In the gearbox of a prosthetic hand, a coiled spring expands against a fixed drum and so keeps the grip without power; this piece is the drum. It sits in a can with 78 internal teeth of module 0.3, cut right through. With a shim's upper face as datum, planet gears run above it at 6.7 mm. The spring is 18 mm outside, of wire 0.8 mm deep radially, and needs 3.4 mm of height and support from below. A disc of 17.4 mm turns above the spring, from 4.6 to 6.6 mm. Parts out to 7.9 mm radius turn inside the spring and below it. The drum holds 0.1 N m, and the spring rubs in it at 1,200 rpm whenever the motor runs. Each of 800 hands a year has one.

The can already has internal teeth, so the ring is given 78 matching ones outside and slides in, keyed against turning. At 0.1 N m they share under 9 N.

It is 6.5 mm high and fills the space between shim and planets with 0.1 mm at each face, so it needs no other retention.

The drum is bored to 18 mm, which also clears the turning disc by 0.3 mm. At its foot is a lip, 1 mm high, with a 16.6 mm bore. Its edge is chamfered by 0.2 mm, so its flat carries 0.5 mm of the wire's 0.8 mm depth. It clears the parts that turn inside by 0.4 mm.

The spring rubs on every movement, and a soft drum would wear into grooves. The ring is turned and hobbed from 16MnCr5, case-hardened, and then ground in the drum. The grinding wheel's edge is rounded by some 0.2 mm, and in a plain corner between drum and lip it would leave a fillet that holds the lowest coil off the lip by as much. So the wheel runs out in a groove in that corner, 0.3 mm high and 0.2 mm deep, turned before hardening; the wire is 0.4 mm high and cannot drop into it. Some 2.2 mm of wall under the teeth, and 2 mm at the groove, keeps it round.

CAD program (build123d, mm):

```python
"""Lock ring. The backlock's hardened drum; its teeth key it in the ring gear. z = 0 is its foot, 0.1 mm above the shim."""

import math
from build123d import *

LEAD, FINE_LEAD = 0.3, 0.2  # lead-in chamfers
PLANET_M, SUN_Z, PLANET_Z, SUN_SHIFT = 0.3, 12, 33, 0.3
RING_Z = SUN_Z + 2 * PLANET_Z
BACKLASH = 0.08  # modules, off each wheel's teeth
MOTOR_Z = 1
MOTOR_PLATE_T = 1.8
PLANET_W = 2.5
CARRIER_T = 2
AXIAL_PLAY = 0.1
LOCK_BORE = 18
LOCK_ROOM, LOCK_LIP, LOCK_LIP_BORE = 3.4, 1, 16.6
LOCK_RELIEF_H, LOCK_RELIEF = 0.3, 0.2  # height and depth of the groove where the grinding wheel runs out; lower than the wire
STAGE_1 = MOTOR_Z - MOTOR_PLATE_T - 2 * AXIAL_PLAY - PLANET_W  # lower faces, from the motor down
CARRIER_1 = STAGE_1 - AXIAL_PLAY - CARRIER_T
LOCK_FOOT = CARRIER_1 - AXIAL_PLAY - LOCK_ROOM - LOCK_LIP


def polar(r, angle, centre=(0, 0)):
    return centre[0] + r * math.cos(math.radians(angle)), centre[1] + r * math.sin(math.radians(angle))


def pitch_d(module, teeth, more=0.0):
    return module * (teeth + 2 * more)


def gear(module, teeth, shift, tip=1.0, root=1.25, backlash=BACKLASH):
    """Involute teeth of 20 degrees, the first one on +x."""
    pressure = math.radians(20)
    base, low, high = module * teeth / 2 * math.cos(pressure), pitch_d(module, teeth, shift - root) / 2, pitch_d(module, teeth, shift + tip) / 2

    def half(r):
        roll = math.acos(min(base / r, 1))
        return math.degrees((math.pi / 2 + 2 * shift * math.tan(pressure) - backlash) / teeth + math.tan(pressure) - pressure - math.tan(roll) + roll)

    foot, pitch = max(low, base), 360 / teeth
    flank = [[(r, half(r)) for r in (high, (foot + high) / 2, foot)], *([[(r, half(r) + bow) for r, bow in ((foot, 0), ((foot + low) / 2, -0.1), (low, 0))]] if foot > low else [])]
    tooth = [
        *([(r, -at) for r, at in arc[::-1]] for arc in flank[::-1]),
        [(high, side * half(high)) for side in (-1, 0, 1)],
        *flank,
        [(low, half(low)), (low, pitch / 2), (low, pitch - half(low))],
    ]
    with BuildSketch() as sketch:
        add(Face(Wire([Edge.make_three_point_arc(*(polar(r, k * pitch + at) for r, at in arc)) for k in range(teeth) for arc in tooth])))
    return sketch.sketch


def contour(outside, bore=(), start=0.0, edge=LEAD):
    """The corners (r, z) of a turned piece's half section, with its outer edges chamfered."""

    def side(steps):
        z, points = start, []
        for d, length in steps:
            points += [(d / 2, z), (d / 2, z + length)]
            z += length
        return points

    corners, points = side(outside) + side(bore or [(0, sum(length for _, length in outside))])[::-1], []
    for before, here, after in zip(corners[-1:] + corners, corners, corners[1:] + corners[:1]):
        convex = (here[0] - before[0]) * (after[1] - here[1]) > (here[1] - before[1]) * (after[0] - here[0])
        room = min(math.dist(before, here), math.dist(here, after))
        size = edge if room > 2.5 * edge else 0.1 if room > 0.4 else 0
        if convex and here[0] and size:
            points += [tuple(h + (p - h) * size / math.dist(other, here) for h, p in zip(here, other)) for other in (before, after)]
        else:
            points.append(here)
    return points


def half_section(points):
    with BuildSketch(Plane.XZ) as sketch:
        Polygon(*points, align=None)
    return sketch.sketch


def turned(sizes):
    return half_section(contour(**sizes))


LOCK_RING_H = STAGE_1 - AXIAL_PLAY - LOCK_FOOT
LOCK_RING = dict(outside=[(pitch_d(PLANET_M, RING_Z, 1 - SUN_SHIFT), LOCK_RING_H)], bore=[(LOCK_LIP_BORE, LOCK_LIP), (LOCK_BORE + 2 * LOCK_RELIEF, LOCK_RELIEF_H), (LOCK_BORE, LOCK_RING_H - LOCK_LIP - LOCK_RELIEF_H)], edge=FINE_LEAD)
sizes = LOCK_RING
module = PLANET_M
teeth = RING_Z
shift = -SUN_SHIFT
low = 0
width = LOCK_RING_H

with BuildPart() as wheel:
    revolve(turned(sizes), Axis.Z)
    with BuildSketch(Plane.XY.offset(low)):
        Circle(module * teeth)
        add(gear(module, teeth, shift, tip=1.1), mode=Mode.SUBTRACT)
    extrude(amount=width, mode=Mode.SUBTRACT)

result = wheel.part
```
